The fork is the front of a clean-room robot's forearm and holds the wrist between two cheeks. Datums are its rear face, the roll axis and the mid-plane. At the rear a ring enters with a Ø56 spigot and is held by six M4 and a Ø4 dowel on Ø96, with a peak of 57 N m. The bend axis crosses 184 mm ahead. The wrist is 75 mm wide and its back sweeps a 77 mm radius. One cheek holds the wrist's Ø55 reducer on a Ø69 housing, seated 54 mm from the mid-plane with four M3 on Ø62; the other a hollow pivot, Ø42 with a Ø56 flange, seated at 46 mm with four M3 on Ø49. A 38 mm square motor, 84 mm long, drives the reducer by belt and must fit inside, as must seven cables and hoses from the rear centre, two of which run on through the pivot. Output is 300 forks a year.

Motor, belt and harness all need closed rooms inside a slim part, so I cast it hollow in A356 with sand cores. The outside has 1° of draft.

The motor lies crosswise in the bridge, 130 mm behind the bend axis, in a tunnel 66 × 74 mm. That leaves 7 mm walls beside it and 8 mm between tunnel and wrist. The bridge ends 88 mm from the bend axis, so the wrist's back swings past with 10 mm to spare.

The cheeks stand 78 mm apart, 1.5 mm clear of the wrist on each side. The belt runs outside one of them. The other has a channel 60 mm wide for the harness, which keeps moving belt and cables apart. Both outer sides are open for assembly and have five M3 threads for a cover.

At the rear, six M4 at 4 kN and a friction of 0.15 hold 6 × 4,000 × 0.15 × 0.048 = 173 N m, three times the peak.

The part in FreeCAD (millimetres):

```python
"""Fork. z is the roll axis, with the rear face at z = 81; x = 0 is the mid-plane, and the belt runs on the -x side."""

import math
import FreeCAD as App
import Part
from FreeCAD import Vector

FOREARM = 265
PITCH = {2.5: 0.45, 3: 0.5, 4: 0.7, 5: 0.8, 6: 1, 8: 1.25, 16: 1.5, 20: 1.5}
LEAD_IN = 0.5
DRAFT = 1
SETTING_PLAY = 0.1
DOWEL_LENGTH, DOWEL_PLAY, MASTER_PIN, MASTER_DEPTH = {3: 8, 4: 10}, 0.02, 3, 4  # a gauge with one pin in the fork's reamed hole and one in the wrist's sets the bend axis to zero
FLAT_14_BODY_D = 55
FORK_SCREWS = (48, 6, 0)
FORK_PILOT = 56
FORK_DOWEL = (4, 48, 270)
FORK_SIDES, FORK_R, FORK_GAP, FORK_LOW, NECK_LOW, NECK_R, NECK_TOP = (-60, 64), 40, 39, 88, 81, 53, 152
BRIDGE_EDGE, BRIDGE_TOP, BRIDGE_FLAT, BRIDGE_BLEND, NECK_BLEND = 163, 177, 22, 6, 5
TUNNEL, TUNNEL_MID, CHEEK_FLOOR, CHEEK_CHANNEL = (66, 74, 18), 132, 46, 60
FORK_COVER_SCREWS = [(-35.5, 97), (35.5, 97), (-35.5, 200), (35.5, 200), (9, 301)]
BEND_MASTERS = [(-47, 230), (-12, 230)]
BEND_SEAT, BEND_MOTOR_Z, MOTOR_WINDOW, MOTOR_PLATE, PLATE_SLOTS = -54, 135, (42, 54, 139), (62, 46, 3.04), (25.5, 3)
INPUT_HOUSING = (69, 7)
INPUT_SCREWS = (31, 4, 45)
PIVOT_FLANGE = (56, 3)
PIVOT_SCREWS = (24.5, 4, 45)
PIVOT_SHOULDER = 42
NYLON_CLIP_REACH, NYLON_CLIP_M = 12, 4
CLIP_BOSS = (12, 3)
FORK_CLIP_AT = (-5, 199)
POST_HOLE = 6.4
FORK_POST = (45, 10, 83)
X, Y, Z = Vector(1, 0, 0), Vector(0, 1, 0), Vector(0, 0, 1)


def pos(x, y, z):
    return App.Placement(Vector(x, y, z), App.Rotation())


def turn(axis, angle):
    return App.Placement(Vector(0, 0, 0), App.Rotation(axis, angle))


FLIP, TO_X, FROM_X = turn(X, 180), turn(Y, 90), turn(Y, -90)
BEND_AXIS = pos(0, 0, FOREARM)


def up(z):
    return pos(0, 0, z)


def on_x(x, y=0, z=0):
    """A face that looks toward +x."""
    return pos(x, y, z) * TO_X


def off_x(x, y=0, z=0):
    """A face that looks toward -x."""
    return pos(x, y, z) * FROM_X


def circle_of(r, n, phase=0):
    return [spoke(r, phase + 360 * k / n) for k in range(n)]


def at(face, pattern):
    return [face * spot for spot in pattern]


def spoke(r, angle):
    return turn(Z, angle) * pos(r, 0, 0)


def holes(places, d, depth):
    drill = Part.makeCylinder(d / 2, depth, Vector(0, 0, -depth))
    return [drill.transformed(place.toMatrix()) for place in places]


def tapped(places, m, depth):
    """Blind threads, drilled three pitches deeper."""
    return holes(places, m, depth) + holes(places, m - PITCH[m], depth + 3 * PITCH[m])


def dowel_depth(d):
    return DOWEL_LENGTH[d] / 2 + 0.5


def dowel_hole(place, d, play=DOWEL_PLAY):
    """Each dowel is tight in one piece and slides in the other."""
    return holes([place], d + play, dowel_depth(d))


def master_hole(place, depth=MASTER_DEPTH):
    return holes([place], MASTER_PIN + DOWEL_PLAY, depth)


def seat(face, steps):
    """A stepped bore under a face: (diameter, from, to), and True where it has a lead-in."""
    tools = []
    for d, start, end, *lead_in in steps:
        place = face * up(-start)
        tools += holes([place], d, end - start)
        if lead_in:
            cone = Part.makeCone(d / 2 - LEAD_IN, d / 2 + LEAD_IN, 2 * LEAD_IN, Vector(0, 0, -2 * LEAD_IN))
            tools.append(cone.transformed(place.toMatrix()))
    return tools


def path(points, closed=True):
    """Straight edges through the points (x, y, z), with an arc where a point has a radius as a fourth figure."""
    corners = [Vector(*p[:3]) for p in points]
    n = len(corners)
    arcs, ends = [], []
    for i, corner in enumerate(corners):
        if len(points[i]) < 4:
            arcs.append([])
            ends.append((corner, corner))
            continue
        r = points[i][3]
        back = (corners[i - 1] - corner).normalize()
        ahead = (corners[(i + 1) % n] - corner).normalize()
        half = back.getAngle(ahead) / 2
        inward = (back + ahead).normalize()
        start = corner + back * (r / math.tan(half))
        end = corner + ahead * (r / math.tan(half))
        arcs.append([Part.Arc(start, corner + inward * (r / math.sin(half) - r), end).toShape()])
        ends.append((start, end))
    edges = []
    for i in range(n):
        edges += arcs[i]
        if closed or i < n - 1:
            edges.append(Part.LineSegment(ends[i][1], ends[(i + 1) % n][0]).toShape())
    return edges


def rounded_rectangle(x, z, width, height, r):
    """A wire in the plane at x, centred on y = 0 and z."""
    signs = [(-1, -1), (1, -1), (1, 1), (-1, 1)]
    return Part.Wire(path([(x, i * width / 2, z + j * height / 2, r) for i, j in signs]))


def edges_at(shape, x):
    return [e for e in shape.Edges if abs(e.CenterOfMass.x - x) < 0.01]


FORK_DOWEL_SPOT = up(NECK_LOW) * spoke(*FORK_DOWEL[1:])


def fork_outline(x, corner=4, draft=0):
    r, low = FORK_R, FORK_LOW
    edges = path([
        (x, -r, FOREARM),
        (x, -r, low, corner),
        (x, 0, low - r * math.tan(math.radians(draft))),
        (x, r, low, corner),
        (x, r, FOREARM),
    ], closed=False)
    edges.append(Part.Arc(Vector(x, r, FOREARM), Vector(x, 0, FOREARM + r), Vector(x, -r, FOREARM)).toShape())
    return Part.Face(Part.Wire(edges))


def fork_body():
    slope = math.tan(math.radians(DRAFT))
    fork = fork_outline(FORK_SIDES[0], draft=DRAFT).extrude(Vector(FORK_SIDES[1] - FORK_SIDES[0], 0, 0))

    # the gap between the cheeks
    x = -FORK_GAP - 1
    gap = Part.Face(Part.Wire(path([
        (x, 0, BRIDGE_TOP + BRIDGE_FLAT * slope),
        (x, BRIDGE_FLAT, BRIDGE_TOP, 3),
        (x, FORK_R + 1, BRIDGE_EDGE - 1),
        (x, FORK_R + 1, FOREARM + 50),
        (x, -FORK_R - 1, FOREARM + 50),
        (x, -FORK_R - 1, BRIDGE_EDGE - 1),
        (x, -BRIDGE_FLAT, BRIDGE_TOP, 3),
    ]))).extrude(Vector(2 * (FORK_GAP + 1), 0, 0))
    side = [(FORK_GAP + abs(y) * slope, y) for y in (-FORK_R - 2, 0, FORK_R + 2)]
    waist = [Vector(x, y, 0) for x, y in side + [(-x, -y) for x, y in side]]
    gap = gap.common(Part.Face(Part.makePolygon(waist + waist[:1])).extrude(Vector(0, 0, FOREARM + 50)))
    gap = gap.makeFillet(BRIDGE_BLEND, [
        e for e in gap.Edges
        if abs(e.CenterOfMass.x) > FORK_GAP - 1 and e.CenterOfMass.z < BRIDGE_TOP + 1
    ])
    fork = fork.cut(gap)

    # the inner rims of the cheeks
    fork = fork.makeFillet(1.5, [
        e for e in fork.Edges
        if FORK_GAP - 1 < abs(e.CenterOfMass.x) < FORK_GAP + 2
        and e.CenterOfMass.z > BRIDGE_TOP + 9 and abs(e.CenterOfMass.y) > 1
    ])

    neck = Part.Face(Part.Wire(path([
        (0, 0, NECK_LOW),
        (NECK_R, 0, NECK_LOW),
        (NECK_R, 0, FORK_LOW + 8, 25),
        (FORK_R - 1, 0, NECK_TOP),
        (0, 0, NECK_TOP),
    ]))).revolve(Vector(0, 0, 0), Z, 360)
    fork = fork.fuse(neck)

    # where the neck runs into the flat sides
    return fork.makeFillet(NECK_BLEND, [
        e for e in fork.Edges
        if abs(e.CenterOfMass.y) > FORK_R - 0.01 and abs(e.CenterOfMass.x) < FORK_R - 4
        and FORK_LOW + 2 < e.CenterOfMass.z < NECK_TOP
    ])


FORK_CLIP = on_x(CHEEK_FLOOR + 2 + CLIP_BOSS[1], *FORK_CLIP_AT) * turn(Z, 90)
FORK_CLIP_SCREW = FORK_CLIP * pos(NYLON_CLIP_REACH, 0, 0)


def fork_room():
    tunnel = Part.Face(rounded_rectangle(-CHEEK_FLOOR, TUNNEL_MID, *TUNNEL))
    tunnel = tunnel.extrude(Vector(CHEEK_FLOOR + FORK_SIDES[1] + 5, 0, 0))
    tunnel = tunnel.makeFillet(2, edges_at(tunnel, -CHEEK_FLOOR))

    x, r = CHEEK_FLOOR + 2, CHEEK_CHANNEL / 2
    a, b = Vector(x, -r, TUNNEL_MID), Vector(x, r, TUNNEL_MID)
    c, d = Vector(x, r, FOREARM), Vector(x, -r, FOREARM)
    channel = Part.Face(Part.Wire([
        Part.Arc(a, Vector(x, 0, TUNNEL_MID - r), b).toShape(),
        Part.LineSegment(b, c).toShape(),
        Part.Arc(c, Vector(x, 0, FOREARM + r), d).toShape(),
        Part.LineSegment(d, a).toShape(),
    ])).extrude(Vector(FORK_SIDES[1] + 3 - CHEEK_FLOOR, 0, 0))
    channel = channel.makeFillet(2, edges_at(channel, x))
    boss = Part.makeCone(CLIP_BOSS[0] / 2 + 2, CLIP_BOSS[0] / 2, CLIP_BOSS[1], Vector(0, 0, -CLIP_BOSS[1]))
    channel = channel.cut(boss.transformed(FORK_CLIP_SCREW.toMatrix()))

    window = Part.Face(rounded_rectangle(-CHEEK_FLOOR + 1, MOTOR_WINDOW[2], *MOTOR_WINDOW[:2], 5))
    window = window.extrude(Vector(-20, 0, 0))

    grow = 20 * math.tan(math.radians(3))
    pocket = Part.makeLoft([
        rounded_rectangle(-CHEEK_FLOOR, 199, CHEEK_CHANNEL - 4, 48, 8),
        rounded_rectangle(-CHEEK_FLOOR - 20, 199, CHEEK_CHANNEL - 4 + 2 * grow, 48 + 2 * grow, 8 + grow),
    ], True, True)
    pocket = pocket.makeFillet(3, edges_at(pocket, -CHEEK_FLOOR))
    return [tunnel, channel, window, pocket]


BELT_FACE, CABLE_FACE, NECK_FACE = BEND_AXIS * off_x(FORK_SIDES[0]), BEND_AXIS * on_x(FORK_SIDES[1]), up(NECK_LOW) * FLIP
# the through bores run 1 mm out into the gap
BEND_GEAR_SEAT = [(INPUT_HOUSING[0], 0, BEND_SEAT - FORK_SIDES[0], True), (FLAT_14_BODY_D + 0.4, BEND_SEAT - FORK_SIDES[0], -FORK_GAP - FORK_SIDES[0] + 1)]
PIVOT_SEAT = [(PIVOT_FLANGE[0] + 1, FORK_SIDES[1] - CHEEK_FLOOR - 2, FORK_SIDES[1] - CHEEK_FLOOR), (PIVOT_SHOULDER + 2 * SETTING_PLAY, FORK_SIDES[1] - CHEEK_FLOOR, FORK_SIDES[1] - FORK_GAP + 1, True)]
NECK_SEAT = [(FORK_PILOT, 0, 22, True)]
PLATE_POCKET = (MOTOR_PLATE[0] + 1, MOTOR_PLATE[1] + 8, 6)
SLOT_SPOTS = [off_x(BEND_SEAT, side * PLATE_SLOTS[0], BEND_MOTOR_Z) for side in (-1, 1)]
FORK_MASTER = pos(BEND_MASTERS[0][0], FORK_R, BEND_MASTERS[0][1]) * turn(X, -90)

tools = fork_room()
tools += seat(NECK_FACE, NECK_SEAT)
tools += tapped(at(NECK_FACE, circle_of(*FORK_SCREWS)), 4, 9)
tools += seat(BELT_FACE, BEND_GEAR_SEAT)
tools += tapped(at(BEND_AXIS * off_x(BEND_SEAT), circle_of(*INPUT_SCREWS)), 3, 7.5)
tools.append(Part.Face(rounded_rectangle(BEND_SEAT, BEND_MOTOR_Z, *PLATE_POCKET)).extrude(Vector(-10, 0, 0)))
tools += holes(SLOT_SPOTS, 4, 9)
tools += seat(CABLE_FACE, PIVOT_SEAT)
tools += holes([FORK_CLIP_SCREW], NYLON_CLIP_M, FORK_CLIP_SCREW.Base.x - FORK_GAP)
tools += holes([pos(*FORK_POST[:2], NECK_LOW) * FLIP], POST_HOLE, 16)
tools += dowel_hole(FORK_DOWEL_SPOT * FLIP, FORK_DOWEL[0])
tools += master_hole(FORK_MASTER)
tools += holes(at(BEND_AXIS * on_x(CHEEK_FLOOR), circle_of(*PIVOT_SCREWS)), 3, CHEEK_FLOOR - FORK_GAP)
tools += tapped([side(x, *p) for side, x in zip((off_x, on_x), FORK_SIDES) for p in FORK_COVER_SCREWS], 3, 7.5)

fork = fork_body()
for tool in tools:
    fork = fork.cut(tool)

result = fork.removeSplitter()
Part.show(result)
```
